Two of these close round the yoke of a U-shaped ferrite core and carry a current transformer's coil: 3,000 turns of wire, 0.17 mm over its enamel, wound by spinning the core about its yoke. From the yoke's centre, the yoke is 13 mm along y and 4 mm along z, between legs 18 mm apart along x; the case leaves 28 mm along y and has its floor at z -9.8 mm, and a small circuit board has to rest at z 9.5 mm, from y 8.3 to 13.8 mm. The wire's ends are soldered to two 0.8 mm pins at x ±9.2, y 12.5 mm, which pass through that board and are pressed into one half before it goes on the core. The coil runs at 70 °C in soft resin, and 300,000 halves a year are needed.

Legs close both ends of the yoke, so a one-piece former could not be put on. Split along the yoke's middle plane, both halves come from one mould: each has two 1.1 mm pegs on one side and two matching holes on the other, and they meet when one half is turned over.

The tube has 0.8 mm walls and 0.2 mm of clearance round the yoke. Between the 1 mm flanges the coil has 15.6 mm of length and 6.2 mm of build, or 97 mm². The wire fills 3000 × 0.0227 = 68 mm² of it, 70%.

Two posts, 2.8 mm square, stand out from the flanges, beside the core's legs. In the upper half, each takes a pin 2.7 mm deep. The flanges bear the circuit board, and next to the posts they step down 1.5 mm, so that the wire's ends pass under it to the pins.

Flame-retardant PBT with 30% glass is injection moulded. It keeps the thin flanges stiff under the winding and the pins in place during soldering.

The model, in CadQuery:

```python
"""Bobbin half. Two of these close round the yoke of the lower core."""

import cadquery as cq

DRAFT = 0.6
PLAY = 0.2  # round the yoke, and past the pegs' tips
FIT = 0.1  # between mouldings that stay
RIB = 1.2
THIN = 0.8
CORE_LEG = 4
CORE_D = 13
BOBBIN_L = 17.6
FLANGE_D = 27.8
FLANGE_H = 19
FLANGE_T = 1
TUBE_D, TUBE_H = CORE_D + 2 * (PLAY + THIN), CORE_LEG + 2 * (PLAY + THIN)
POST = 2.8
POST_H = 8
DOWEL_D = 1.1
COIL_PIN_D = 0.8
COIL_PIN_IN = 2.7
POST_X, POST_Y = BOBBIN_L / 2 - FLANGE_T + POST / 2, (FLANGE_D - POST) / 2
POSTS = [(-POST_X, POST_Y), (POST_X, POST_Y)]


def pad(w, h, height, at):
    """Rectangles sketched at z = 0 and extruded up, narrowing by the draft."""
    return cq.Workplane("XY").pushPoints(at).rect(w, h).extrude(height, taper=DRAFT)


half = (
    cq.Workplane("XY")
    .rect(BOBBIN_L - FLANGE_T, TUBE_D)
    .extrude(TUBE_H / 2)
    .edges("|X")
    .edges(">Z")
    .fillet(THIN)
)
half = half.union(
    pad(FLANGE_T, FLANGE_D, FLANGE_H / 2, [(side * (BOBBIN_L - FLANGE_T) / 2, 0) for side in (-1, 1)])
)
half = half.cut(cq.Workplane("XY").box(BOBBIN_L, TUBE_D - 2 * THIN, TUBE_H - 2 * THIN))

# the wire's ends pass over this step to the pins
step = (
    cq.Workplane(cq.Plane((0, FLANGE_D / 2, FLANGE_H / 2), (1, 0, 0), (0, 0, -1)))
    .rect(2 * BOBBIN_L, 2 * (POST + FIT))
    .extrude(FLANGE_H / 2 - POST_H, taper=DRAFT)
)
half = half.cut(step)

bosses = [(x, -y) for x, y in POSTS]
half = half.union(pad(POST, POST, POST_H, POSTS))
half = half.union(pad(POST, POST, RIB, bosses))

# pegs set the halves to each other
pegs = cq.Workplane("XY").pushPoints(bosses).circle(DOWEL_D / 2).extrude(RIB, both=True)
half = half.union(pegs)

dowel_holes = (
    cq.Workplane("XY").pushPoints(POSTS).circle((DOWEL_D + FIT) / 2).extrude(RIB + PLAY, both=True)
)
pin_holes = (
    cq.Workplane("XY", origin=(0, 0, POST_H))
    .pushPoints(POSTS)
    .circle(COIL_PIN_D / 2)
    .extrude(COIL_PIN_IN, both=True)
)
half = half.cut(dowel_holes).cut(pin_holes)

result = half
```
